Three drive units on a gantry cutter hang on plates that rock a little, so that a spring can hold the pinion in its rack. This part is what each plate turns on, and it also holds the plate up.

The plate is faced to 12 mm thick, with a 20 mm hole. On the two larger drives the same part also holds the plate's far end, where it stands in a slot 22 mm wide. An M10 cap screw, with a 16 mm head, fixes the part to a flat, tapped face. The screw must be fully tight while the plate still moves freely. The pinion's push puts up to 1.5 kN sideways on the pivot.

Room is short: a rail's flat top lies 18 mm from the tapped face and covers everything more than 13 mm to one side of the pivot's axis. Dust gets in, and the movement is a few millimetres at the pinion. 1,000 a year.

The screw must clamp something solid while the plate stays loose, so the bush is slightly longer than the plate is thick: 12.1 mm under its head against 12 mm. The 0.1 mm difference is all the axial play the plate has.

It is turned from free-cutting bar in one chucking, which suits a small round part at 1,000 a year. The body is 19.96 mm for the 20 mm hole, with a 0.5 mm lead. The 1.5 kN push gives 1,500 / (20 × 12) = 6 MPa on the plate, low enough for slow rocking. A 10.5 mm bore clears the screw.

The head is 30 mm across, so it still covers 4 mm on each side of the 22 mm slot. That takes it 2 mm over the rail, where height counts: 12.1 + 4 = 16.1 mm leaves 1.9 mm above the rail's top. The screw's own 16 mm head stays beside the rail.

The model, in CadQuery:

```python
"""Pivot bush."""

import cadquery as cq

SWING_T = 12
PIVOT_D, PIVOT_HEAD, PIVOT_HEAD_H, PIVOT_PLAY = 20, 30, 4, 0.1

r, grip = PIVOT_D / 2 - 0.02, SWING_T + PIVOT_PLAY

bush = (
    cq.Workplane("XY")
    .circle(r)
    .extrude(grip)
    .faces("<Z")
    .chamfer(0.5)
    .union(cq.Workplane("XY", origin=(0, 0, grip)).circle(PIVOT_HEAD / 2).extrude(PIVOT_HEAD_H))
    .cut(cq.Workplane("XY").circle(5.25).extrude(grip + PIVOT_HEAD_H))
)

result = bush
```
